A robot holds its cabinet down with a sliding wedge bolt, 12.7 mm wide and 13 mm high, which runs 50 mm along a flat stainless strip. We need the part that keeps this bolt straight and stops it from lifting. Measured from the part's centre, the strip has M4 threads below it at ±16 mm along the bolt and ±22 mm across, and is 64 mm wide. The eye that the bolt enters begins 34 mm ahead, and the cabinet's underside comes down to 19.5 mm above the strip. The eye pushes the bolt up with 430 N, 34 mm ahead of the centre, and the bolt is driven forward with 200 N, 15 mm below the strip's top. Indoors, with an occasional spill; 200 a year.

The load acts beyond the guide and the drive below it, so the bolt levers: it presses on the strip at the rear and on the guide's front edge with about 600 N. A long guide keeps that down, and 50 mm still leaves 9 mm before the eye.

I saw the block from steel flat bar, 57.15 by 17.46 mm, and mill one straight channel through its underside, 13.1 wide and 13.2 mm high. That gives the bolt 0.2 mm a side and above. The bar's height leaves 2 mm under the cabinet and a roof of 4.26 mm. If only 10 mm of the roof's length carries, the stress is 600 × 13.1 / 8 / 30 mm³ = 33 MPa.

Four countersunk M4 screws keep the top flush. The front pair takes most of the pull, roughly 370 N each. Zinc plating protects it.

The part in CadQuery (millimetres):

```python
"""Bolt guide."""

import cadquery as cq

FORK_T = 12.7
CLEAR = {3: 3.4, 4: 4.5, 5: 5.5, 6: 6.6, 8: 9, 12: 13}
SINK = {4: 9, 6: 13.4}  # countersinks for ISO 10642
BOLT_H = 13
BOLT_PLAY = 0.2
BOLT_GUIDE_L, BOLT_GUIDE_W, BOLT_GUIDE_H, HOLD_SCREW = 50, 57.15, 17.462, (16, 22)

half = FORK_T / 2 + BOLT_PLAY
channel = cq.Workplane("XY").box(
    2 * BOLT_GUIDE_L, 2 * half, BOLT_H + BOLT_PLAY, centered=(True, True, False)
)

result = (
    cq.Workplane("XY")
    .box(BOLT_GUIDE_L, BOLT_GUIDE_W, BOLT_GUIDE_H, centered=(True, True, False))
    .cut(channel)
    .faces(">Z")
    .workplane(origin=(0, 0, 0))
    .rarray(2 * HOLD_SCREW[0], 2 * HOLD_SCREW[1], 2, 2)
    .cskHole(CLEAR[4], SINK[4], 90)
)
```
